A connector plate closes the rear of a robot's base, and welding dust must not get in round it. Please design the seal between plate and base.

Both faces are flat. With the common centre as datum, the opening in the base is 160 mm wide and 114 mm high with 12 mm corner radii. The plate measures 194 × 134 mm with 6 mm corners. Six M5 screws pass through the joint at 89 mm to the left and right, at heights of −52, 0 and +52 mm. When they are tight, the faces stand 0.8 mm apart.

Grease and oil mist may reach the seal. The plate comes off for service now and then. One seal per robot, 300 robots a year.

Two flat faces that end 0.8 mm apart call for a flat frame of rubber. At 1 mm thick it is squeezed by a fifth. NBR stands grease and oil, and a laser cuts it from sheet without a tool, which suits 300 a year.

The outer edge follows the plate and the inner edge follows the opening. So the frame is 17 mm wide at the sides and 10 mm at top and bottom, and the plate is supported right out to its rim. Nothing hangs into the opening, where connectors and cables are drawn through.

The six screw holes are 5.5 mm wide and lie near the middle of the 17 mm sides. The screws then hold the frame in place while the plate is fitted.

The part in CadQuery (millimetres):

```python
"""Connector gasket."""

import cadquery as cq

CLEARANCE = {3: 3.4, 4: 4.5, 5: 5.5, 6: 6.6, 8: 9, 10: 11, 12: 13.5}
BOX_HALF = 98
CONNECTOR_PLATE_BOLTS = [(u, v) for u in (-89, 89) for v in (-52, 0, 52)]

GASKET = 1

window = cq.Workplane("XY").rect(160, 114).extrude(GASKET).edges("|Z").fillet(12)

gasket = (
    cq.Workplane("XY")
    .rect(2 * BOX_HALF - 2, 134)
    .extrude(GASKET)
    .edges("|Z")
    .fillet(6)
    .cut(window)
    .cut(
        cq.Workplane("XY")
        .pushPoints(CONNECTOR_PLATE_BOLTS)
        .circle(CLEARANCE[5] / 2)
        .extrude(GASKET)
    )
)

result = gasket
```
